When a pool cleaner is dragged out over the coping, a small wheel at each of its four lower corners keeps the shell off the stone. Each wheel turns on a fixed 3 mm stainless pin, in a bay about 9 mm wide at the pin and with its roof 13.5 mm above the pin's axis. The shell's underside passes some 4 mm below that axis, and the wheel has to stand well proud of it. The flooded cleaner weighs 180 N, and for a moment one corner may take it all, at walking pace, in chlorinated water with sand about. We need 200,000 a year.

The wheel must run wet and unlubricated on steel, so it is moulded in acetal, with no bush. A diameter of 24 mm leaves 1.5 mm under the bay's roof and lets the wheel stand about 8 mm proud of the shell. At 8 mm wide it keeps about half a millimetre free on each side at the pin.

The bore runs the full width, so 180 N presses on the pin with 180 / (3 × 8) = 7.5 MPa, which acetal bears for a moment, though not for long. At a walking pace of 1.2 m/s the bore rubs on the pin at 1.2 × 3 / 24 = 0.15 m/s, and 7.5 × 0.15 = 1.1 MPa·m/s is some ten times what dry acetal stands without pause. With a friction of 0.25 that makes 7 W, and a second of it warms the 0.45 g of pin inside the wheel by some 30 K on average, and the line of contact by more; acetal melts only at some 165 °C. The bore is 3.3 mm in the middle and opens to 3.4 mm at the ends, which gives play for grit and draft for the core pins.

Between hub and rim there is only a 2.4 mm web. With a rim of 2.7 mm and a hub wall of 2.35 mm, the sections are nearly equal and cool evenly. Both halves mirror about the middle, where the mould parts. The outer edges are rounded by 2 mm so that they don't dig into the coping.

The model, in CadQuery:

```python
"""Roller."""

import cadquery as cq

ROLLER_R = 12
ROLLER_W = 8

half = ROLLER_W / 2

# The section (radius, z) revolved about z.
roller = (
    cq.Workplane("XZ")
    .polyline([
        (1.65, 0),
        (ROLLER_R, 0),
        (ROLLER_R - 0.1, half),
        (ROLLER_R - 2.6, half),
        (ROLLER_R - 2.7, 1.2),
        (4, 1.2),
        (3.9, half),
        (1.7, half),
    ])
    .close()
    .revolve(360, (0, 0, 0), (0, 1, 0))
    .edges(">Z")
    .edges(cq.selectors.RadiusNthSelector(-1))
    .fillet(2)
)

result = roller.mirror("XY", union=True)
```
